Please design the post that holds the rear end of a robot's sheet cover to its hull. Measure from the outer face of the hull's stern, a 4 mm S235 sheet. The cover's tail plate is 1.5 mm thick; its inner face stands 83 mm behind the stern, parallel to it, and has a 9 mm hole in line with each post. An M8 x 16 button-head screw comes in from behind, and the cover is taken off now and then.

When the crew couples hoses, somebody may brace against the tail. Take 500 N on one post's end, in any direction. Rain, spray and road dirt reach it. The hull behind the stern must stay watertight. Each robot has two, so 80 a year.

A sideways push of 500 N at 83 mm bends the post's root with 41.5 N·m. In a solid 20 mm round that makes 53 MPa, well inside S235. The same steel as the stern lets the post be welded on from outside, so no hole goes through the hull. Bare, it would rust in rain and spray, so it is painted together with the hull after welding, with its thread plugged. The stern sheet round the weld takes the same moment and is to be tested.

The post is cut from bright bar, whose surface needs no turning; only the ends are faced, to a length of 83 mm, and broken by 0.5. The outer end has a blind M8 thread, 18 mm deep. The screw reaches 16 − 1.5 = 14.5 mm into it, so it clamps the plate before it bottoms.

The part in CadQuery (millimetres):

```python
"""Tail post."""

import cadquery as cq

TAIL_Y = 443
TUB_FLOOR = 4
STERN_Y = 356
STERN_OUT = STERN_Y + TUB_FLOOR
PITCH = {3: 0.5, 4: 0.7, 5: 0.8, 6: 1, 8: 1.25, 10: 1.5, 12: 1.75, 16: 2, 20: 2.5}


def tapped_hole(d, depth, z):
    """A blind thread, with its core drilled on for the tap."""
    core, drilled = (d - PITCH[d]) / 2, depth + 2 * PITCH[d]
    return (
        cq.Workplane("XZ", origin=(0, 0, z))
        .polyline([(0, 0), (d / 2, 0), (d / 2, -depth), (core, -depth), (core, -drilled), (0, -drilled - 0.6 * core)])
        .close()
        .revolve(360, (0, 0), (0, 1))
    )


length = TAIL_Y - STERN_OUT
post = cq.Workplane("XY").circle(10).extrude(length).faces("<Z or >Z").edges().chamfer(0.5)
post = post.cut(tapped_hole(8, 18, length))

result = post
```
